On a SCARA robot, the first arm's swing ends when an M8 cap screw hanging from the arm meets one standing on the base, both 88 mm from the axis; the heads are 13 mm across and 8 mm high, and the two faces that the screws are threaded into lie 19 mm apart. We need a part under each head that makes the heads meet squarely while both still clear the opposite face. A hand pushing with 100 N at the arm's full 700 mm reach loads the pair with about 800 N; the place is dry, each robot has three such screws, and 4,500 parts are needed a year.

Two 8 mm heads fill only 16 of the 19 mm, so bare screws would pass each other with 3 mm to spare. A sleeve 7 mm high under each head brings the heads to overlap by 5 mm and leaves 4 mm between each head and the opposite face.

The outside is 13 mm, the same as the head, so that head and sleeve present one straight side and the stop angle doesn't depend on which of them touches. The bore is 8.5 mm for the M8 screw, which leaves a wall of 2.25 mm to carry the clamping force.

It is a plain ring, turned from free-cutting steel bar and parted off, then nickel plated. Steel takes the pressure under the head and the line contact at the stop better than aluminium would. Both ends are alike, so it can't be fitted the wrong way up.

The model, in FreeCAD:

```python
"""Stop sleeve."""

import FreeCAD as App
import Part
from FreeCAD import Vector

STOP_D = 13
SLEEVE_H = 7
SLEEVE_BORE = 8.5


sleeve = Part.makeCylinder(STOP_D / 2, SLEEVE_H)
bore = Part.makeCylinder(SLEEVE_BORE / 2, SLEEVE_H)
result = sleeve.cut(bore)

Part.show(result)
```
